The jaws are what touches the sprue, and they wear, so a setter must be able to swap one at the machine with a single key.

Each sits on a finger's round spigot, 4.96 mm in diameter and 14 mm long, with an M3 thread in its end and a flat shoulder at its root. The shoulder is 16.5 mm ahead of the finger's pivot, and the pivot is 10 mm from the gripper's centre line. The jaw turns on the spigot to suit a tapered sprue, then locks. A 2 mm spring pin carried by the jaw, 4.3 mm inward of the spigot's axis, runs in the finger's notch as a limit.

Sprues are 3.5 to 8 mm thick and up to 80 °C, and may be marked. The finger leans inward by 5.5 degrees on the thinnest and 1 degree on the thickest. Grip is 25 N, and the sprue may pull outward with 25 N on each jaw. Keep within 14 mm across and 6 mm outward of the spigot's axis. 3,000 a year.

Sharp teeth in plastic would wear sooner on a warm sprue, and steel would add weight at the finger's far end. The block is milled from 7075 and hard anodised.

It is 24 mm long and 10 mm wide. The gripping face slopes 7 degrees to the spigot. As the finger leans in, the two faces come within 1.5 degrees each of parallel on the thinnest sprue, and stand about 6 degrees open each on the thickest. Friction still keeps the grip from squeezing the sprue out, as that needs a coefficient of only 0.11.

Since marks are allowed, the face has sharp teeth at 1.25 mm pitch. They lean 15 degrees toward the finger, so they bite when the sprue pulls outward. They have to: a pull of 25 N against a grip of 25 N would need a friction coefficient of 1.1 to 1.2, and smooth plastic on metal gives about 0.3. Whether the teeth hold the full pull is still open, and a sprue that sticks may slip out first. Try it on a warm sprue of each extreme thickness before the jaws are made in number.

The socket is 5 mm in diameter and 14.5 mm deep, half a millimetre more than the spigot. The M3 screw, through a 3.4 mm hole from the tip, therefore clamps the block against the shoulder and locks its angle. The stop pin has its own hole, 3 mm deep. The outer side stands only 4.2 mm from the spigot's axis.

The part in CadQuery (millimetres):

```python
"""Jaw block."""

from math import cos, radians, tan
import cadquery as cq

EDGE = 0.3  # extra material beyond the teeth's crests, which the grooves cut away
CLEAR = {3: 3.4, 4: 4.5, 5: 5.5}
SPIGOT_D = 5
SPIGOT_L = 14
BLOCK_L, BLOCK_H, BLOCK_OUT, BLOCK_IN, BLOCK_TAPER = 24, 10, 4.2, 7, 7
BLOCK_BEVEL, BLOCK_LEAD = 0.6, 0.4
SOCKET_DEPTH = SPIGOT_L + 0.5
TEETH, TOOTH_PITCH = 19, 1.25
TOOTH_RAKE = 15  # the teeth are sharp and lean toward the root, so that they bite against a pull out of the jaws
STOP_AT = 4.3
STOP_D = 2
STOP_DEPTH = 3
GROOVE_DEPTH = TOOTH_PITCH * cos(radians(2 * TOOTH_RAKE)) / 2  # between the teeth


def jaw_face(x):
    """The jaw block's y on the crests of its teeth."""
    return x * tan(radians(BLOCK_TAPER)) - BLOCK_IN


# the grooves' outline, along the line of the crests
crest = GROOVE_DEPTH * tan(radians(45 - TOOTH_RAKE))  # from a groove's bottom to the next crest
bottoms = [(i - (TEETH + 1) / 2) * TOOTH_PITCH for i in range(TEETH + 2)]
outline = [(bottoms[0] + crest - TOOTH_PITCH, 0)]
for x in bottoms:
    outline += [(x, GROOVE_DEPTH), (x + crest, 0)]
outline += [(outline[-1][0], -1), (outline[0][0], -1)]

grooves = (
    cq.Workplane("XY", origin=(BLOCK_L / 2, jaw_face(BLOCK_L / 2), 0))
    .transformed(rotate=(0, 0, BLOCK_TAPER))
    .polyline(outline)
    .close()
    .extrude(BLOCK_H, both=True)
)

# the spigot's socket with its lead-in, and the screw's clearance hole behind it
bore = (
    cq.Workplane("XY")
    .polyline([
        (0, 0),
        (0, SPIGOT_D / 2 + BLOCK_LEAD),
        (BLOCK_LEAD, SPIGOT_D / 2),
        (SOCKET_DEPTH, SPIGOT_D / 2),
        (SOCKET_DEPTH, CLEAR[3] / 2),
        (BLOCK_L, CLEAR[3] / 2),
        (BLOCK_L, 0),
    ])
    .close()
    .revolve(360, (0, 0), (1, 0))
)

stop = cq.Workplane("YZ").center(-STOP_AT, 0).circle(STOP_D / 2).extrude(STOP_DEPTH)

result = (
    cq.Workplane("XY")
    .polyline([
        (0, jaw_face(0) - EDGE),
        (BLOCK_L, jaw_face(BLOCK_L) - EDGE),
        (BLOCK_L, BLOCK_OUT),
        (0, BLOCK_OUT),
    ])
    .close()
    .extrude(BLOCK_H / 2, both=True)
    .edges("|X and >Y")
    .chamfer(BLOCK_BEVEL)
    .cut(grooves)
    .cut(bore)
    .cut(stop)
)
```
